One of two equal flat layers that lie face to face and make a gripper finger. The finger moves sideways without turning.

Origin: the front pivot; x outwards, y forwards.
- Front pivot at (0, 0), crank pivot at (8.75, -19.5), both on 3.97 mm sleeves.
- The gripping face lies at x = -6.5, where the two fingers meet. Its middle is near y = 27.5.
- With the jaws fully open, the gripper's base plate lies 4.7 mm behind the crank pivot.
- Both layers together must fit between guide links 6.28 mm apart, and turn freely.
- An M3 screw holds the layers together near the tip.
- Each layer takes 18 N at the gripping face, with the servo stalled.
- It holds smooth blocks and playing cards.

12,000 layers a year, for classroom use.

Two layers of 3.04 mm make 6.08 mm and leave 0.2 mm between the guide links. Flat layers can be pierced and blanked from 5052 aluminium sheet at 12,000 a year; turned over, the same piece makes the opposite finger. The pivots are reamed to 4 mm afterwards, because the jaws' play depends on them.

The highest stress is at the front pivot: 18 N × 27.5 mm = 495 N mm on a section about 10 mm wide with a 4 mm hole, or 10 to 11 MPa. That is low for this alloy.

At the crank pivot the eye has a radius of 4.1 mm, which clears the base plate by 0.6 mm when open.

The gripping face runs from y = 23 to 32.5. It has five notches, 0.7 mm deep, which help to hold smooth blocks; the points between them lie at x = -6.5. Behind it the inner edge steps back to x = -3, so only the toothed faces meet. The 3.2 mm screw hole sits at y = 27.5, right behind the grip.

The model, in FreeCAD:

```python
"""Finger. One layer. The link's pin is the origin, +x is outward and +y forward."""

import math
import FreeCAD as App
import Part
from FreeCAD import Vector

PATTERN_HOLE = 3.2
CLAW_T = 3.04
MODULE = 1.5
GEAR_TEETH = 19
GEAR_Y = 68
GEAR_X = MODULE * GEAR_TEETH / 2
EYE_R = 4.1
PIVOT_HOLE = 4  # reamed H7
PIVOT_X, PIVOT_Y = 5.5, 87.5
JAW_X, JAW_FROM, JAW_TO, JAW_TEETH, JAW_DEPTH, TIP_SCREW_Y = -6.5, 23, 32.5, 5, 0.7, 27.5
FINGER_BACK, FINGER_WAIST = 4.8, -3
CRANK_PIN = (GEAR_X - PIVOT_X, GEAR_Y - PIVOT_Y)  # from the finger's link pin


def polar(r, degrees):
    return r * math.cos(math.radians(degrees)), r * math.sin(math.radians(degrees))


def rounded_outline(corners):
    """The edges of an open outline through (x, y) or (x, y, corner radius)."""
    edges = []
    start = Vector(*corners[0][:2])
    for before, corner, after in zip(corners, corners[1:], corners[2:]):
        p = Vector(*corner[:2])
        if len(corner) == 3:
            r = corner[2]
            a = (Vector(*before[:2]) - p).normalize()
            b = (Vector(*after[:2]) - p).normalize()
            half = a.getAngle(b) / 2
            setback = r / math.tan(half)
            middle = p + (a + b).normalize() * (r / math.sin(half) - r)
            arc_from, arc_to = p + a * setback, p + b * setback
            edges.append(Part.LineSegment(start, arc_from).toShape())
            edges.append(Part.Arc(arc_from, middle, arc_to).toShape())
            start = arc_to
        else:
            edges.append(Part.LineSegment(start, p).toShape())
            start = p
    edges.append(Part.LineSegment(start, Vector(*corners[-1][:2])).toShape())
    return edges


x, y = CRANK_PIN
u, v = polar(EYE_R, math.degrees(math.atan2(x, -y)))
step = (JAW_TO - JAW_FROM) / (2 * JAW_TEETH)
jaw = [(JAW_X + JAW_DEPTH * (k % 2), JAW_FROM + k * step) for k in range(2 * JAW_TEETH + 1)]
outline = rounded_outline([(x + u, y + v), (FINGER_BACK, 1, 25), (FINGER_BACK, JAW_TO, EYE_R), *jaw[::-1], (FINGER_WAIST, JAW_FROM - 3.5, 2),
                           (-FINGER_BACK, -1, 6), (x - u, y - v)])
# the eye's round end closes the outline
outline.append(Part.Arc(Vector(x - u, y - v), Vector(x + v, y - u), Vector(x + u, y + v)).toShape())
finger = Part.Face(Part.Wire(outline)).extrude(Vector(0, 0, CLAW_T))

for hole_x, hole_y, diameter in [(x, y, PIVOT_HOLE), (0, 0, PIVOT_HOLE), (0, TIP_SCREW_Y, PATTERN_HOLE)]:
    finger = finger.cut(Part.makeCylinder(diameter / 2, CLAW_T + 2, Vector(hole_x, hole_y, -1)))

result = finger
Part.show(result)
```
